Two of a spraying drone's four propellers turn anticlockwise, seen from above. Each has two hinged blades that fly out by themselves and fold for transport. Design the blade.

- It swings on an 8 mm post, 24 mm from the rotor's axis. A knurled brass bush, 8 x 10 x 7 mm, runs on the post.
- The hub leaves 7 mm of height for the root, between two 16 mm washers.
- A round boss of 11.55 mm radius on the rotor's axis must stop the blade at 110° either way.
- The propeller may sweep at most 600 mm.
- Each blade lifts up to 51 N, at up to 5,970 rpm.
- Farm chemicals, sun and the odd twig.
- 1,600 a year, all alike in weight and shape.

Centrifugal pull decides the root. The blade has about 30 g centred 118 mm from the axis; at 625 rad/s that is 1.4 kN, far more than the 51 N of lift.

I mould it in glass-filled nylon round the brass bush, which gives 1,600 equal twisted blades a year from one tool. The root is 22 mm wide and 7 mm thick, cored from below to avoid a thick lump. That leaves 75 mm² beside the bush, a mean of 19 MPa from the pull alone; lift adds bending, so fatigue still needs a spin test. Its straight sides, 11 mm from the pivot, meet the boss at 110°.

The tip is 250 mm from the pivot, so the propeller sweeps 548 mm. The chord narrows from 50 mm near the root to about 19 mm close to the tip, and the pitch falls from 22° to 7° because the outer blade moves faster. The section is cambered, with a round leading edge and a trailing edge 1 mm thick over most of the length.

CAD program (build123d, mm):

```python
"""Blade anticlockwise. The origin is on the pivot, 24 mm from the rotor's axis, at half the root's height; x runs to the tip and z up."""

import functools
from build123d import *

ROOT_R = 11
ROOT_T = 7
BLADE_BUSH = 10
BLADE_NOSE = 0.5
ROOT_RIM, ROOT_CORE = 2.2, 2.8  # the root is cored from below
BLADE = [(13, ROOT_R, 0, -ROOT_R, 0, ROOT_T, ROOT_T, 0), (24, 13.5, 1, -15, -1.5, 4.4, 3.2, 0.2), (36, 17, 4, -23, -5, 4.3, 1.4, 0.8), (52, 19.5, 6.5, -27, -12, 4.2, 1, 1.3),
         (78, 19.5, 6, -25.5, -11, 3.8, 1, 1.3), (110, 18, 4.5, -22, -8, 3.4, 1, 1.1), (145, 15.5, 3.5, -18.5, -5, 3, 1, 0.9), (180, 13, 2.5, -15.5, -3, 2.6, 1, 0.8),
         (215, 10.5, 2, -12.5, -1.5, 2.2, 1, 0.6), (240, 8.4, 1.7, -10, -0.7, 1.85, 1, 0.45), (250, 6.5, 4.5, -9, 2.7, 1.7, 1, 0.4)]
CUT = Mode.SUBTRACT


def blade_section(x, y0, z0, y1, z1, thick, land, camber, hand):
    """A cambered section between the rounded leading edge and the trailing edge."""
    shares = [max(0.02, min(BLADE_NOSE, thick - land)) / (y0 - y1), 0.08, 0.17, 0.3, 0.5, 0.72, 1]
    fullness = [0, 0.52, 0.86, 1, 0.86, 0.54, 0]
    point = lambda f, dz: Vector(x, hand * (y0 + (y1 - y0) * f), z0 + (z1 - z0) * f + 4 * camber * f * (1 - f) + dz)
    upper = [point(f, land / 2 + (thick - land) * g * 0.9) for f, g in zip(shares, fullness)]
    lower = [point(f, -land / 2 - (thick - land) * g * 0.1) for f, g in zip(shares, fullness)]
    steps = list(range(len(shares)))
    return Wire([Edge.make_spline(upper, parameters=steps), Edge.make_line(upper[-1], lower[-1]), Edge.make_spline(lower[::-1], parameters=steps), Edge.make_spline([lower[0], point(0, 0), upper[0]], parameters=steps[:3])])


def evenly(rows, count):
    """Rows at even steps of their first column, on smooth curves through the given ones."""
    rates = [[(v - u) / (b[0] - a[0]) for u, v in zip(a, b)] for a, b in zip(rows, rows[1:])]
    slopes = [rates[0], *([2 * p * q / (p + q) if p * q > 0 else 0 for p, q in zip(a, b)] for a, b in zip(rates, rates[1:])), rates[-1]]
    out = []
    for n in range(count):
        x = rows[0][0] + (rows[-1][0] - rows[0][0]) * n / (count - 1)
        k = max(i for i, row in enumerate(rows[:-1]) if row[0] <= x)
        h = rows[k + 1][0] - rows[k][0]
        t = (x - rows[k][0]) / h
        out.append([(1 + 2 * t) * (1 - t) ** 2 * a + t * (1 - t) ** 2 * h * p + t * t * (3 - 2 * t) * b + t * t * (t - 1) * h * q for a, b, p, q in zip(rows[k], rows[k + 1], slopes[k], slopes[k + 1])])
    return out


def root_core():
    with BuildPart() as core:
        with BuildSketch(Plane.XY.offset(ROOT_CORE - ROOT_T / 2)):
            SlotCenterPoint((BLADE[0][0] / 2, 0), (0, 0), 2 * (ROOT_R - ROOT_RIM))
            Circle(BLADE_BUSH / 2 + ROOT_RIM, mode=CUT)
        extrude(amount=-ROOT_T)
    return core.part


@functools.cache
def blade(hand):
    with BuildPart() as part:
        add(Solid.make_loft([blade_section(*station, hand) for station in evenly(BLADE, 25)]))
        with BuildSketch():
            Circle(ROOT_R)
            Rectangle(BLADE[0][0], 2 * ROOT_R, align=(Align.MIN, Align.CENTER))
            Circle(BLADE_BUSH / 2, mode=CUT)
        extrude(amount=ROOT_T / 2, both=True)
        add(root_core(), mode=CUT)
    return part.part


result = blade(1)
```
